The dust bin of a robot vacuum has a hinged cover, and air that leaks in there is suction lost at the floor. Design the seal between them; 60,000 a year.

Taking the bin's rim as datum: the rim is a rectangle of 124 × 84 mm outside, with corners of radius 6 and a wall of 1.8. The shut cover lies 1.0 above it, parallel, with the same outline. Ribs under the cover come within 5 mm of its rear edge. One snap latch opposite the hinge holds it shut, so the seal may push back with 5 N at most. Inside pressure is up to 1.2 kPa below the room's. The seal stays on the cover through daily emptying, in fine dust.

With only 5 N to spend over some 400 mm of rim, the seal must be very soft. I use a thin silicone lip, which the rim bends instead of squeezing.

A flat ring of open-cell polyurethane foam, which gives about 5 kPa at 40% squeeze, would be soft enough. At 1.5 mm thick and closed to 1.0, it is squeezed by 33%. The rim's area is about 400 × 1.8 = 720 mm², so the force would stay below 0.00072 × 5,000 = 3.6 N.

But it would not seal, because air passes through open cells. Even a fine-celled grade, with a flow resistivity of 100,000 Pa·s/m² when squeezed, lets air in at about 1,200 / (100,000 × 0.0018) = 6.7 m/s. Over 400 × 1.0 mm that is some 2.7 l/s, of the 6 l/s or so that the fan draws. Closed-cell foam is no way out: at 15 kPa or more it would push back with over 10 N.

The ring is therefore a one-piece moulding in silicone of 30 Shore A, so no corner has a joint that could leak. Its foot, 2 mm wide and 0.8 thick, is glued to the cover from 2.6 to 4.6 mm inside the edge. From the foot a lip 0.3 thick slopes outward to 0.8 mm from the edge, where its tip hangs 1.5 below the cover when free. The rim bends the tip up by 0.5, which takes only about 0.2 N in all (E = 1 MPa), and the room's pressure then holds the lip down on the rim.

The lip laps the rim's wall by 1.0 mm, for a cover that shuts slightly askew, and the foot keeps 0.4 clear of the ribs. The glue is a neutral-curing silicone adhesive, as most other glues hardly hold on silicone.

CAD program (FreeCAD, mm):

```python
"""Bin gasket."""

import FreeCAD as App
import Part
from FreeCAD import Vector

BIN_W = 124
BIN_FRONT = -22
BIN_REAR = 62


def round_edge(section):
    """A section of points (distance inside the cover's edge, z), carried all round the cover."""
    points = [Vector(6 - inside, 0, z) for inside, z in section]
    face = Part.Face(Part.makePolygon(points + points[:1]))
    x, y, middle = BIN_W / 2 - 6, (BIN_REAR - BIN_FRONT) / 2 - 6, (BIN_FRONT + BIN_REAR) / 2
    corners = [(x, y, 2 * y), (-x, y, 2 * x), (-x, -y, 2 * y), (x, -y, 2 * x)]  # each with the length of the side before it
    pieces = []
    for k, (across, along, side) in enumerate(corners):
        at = App.Placement(Vector(across, middle + along, 0), App.Rotation(Vector(0, 0, 1), 90 * k)).toMatrix()
        bend = face.revolve(Vector(0, 0, 0), Vector(0, 0, 1), 90)
        straight = face.extrude(Vector(0, -side, 0))
        pieces += [bend.transformed(at), straight.transformed(at)]
    return pieces[0].multiFuse(pieces[1:]).removeSplitter()


height, foot = 1.5, 0.7  # the glued face and the foot's underside, above the tip of the free lip
lip = [(2.6, foot), (0.8, 0), (0.8, 0.32), (2.6, 1.02)]  # 0.3 thick, square to its slope

result = round_edge(lip + [(2.6, height), (4.6, height), (4.6, foot)])
Part.show(result)
```
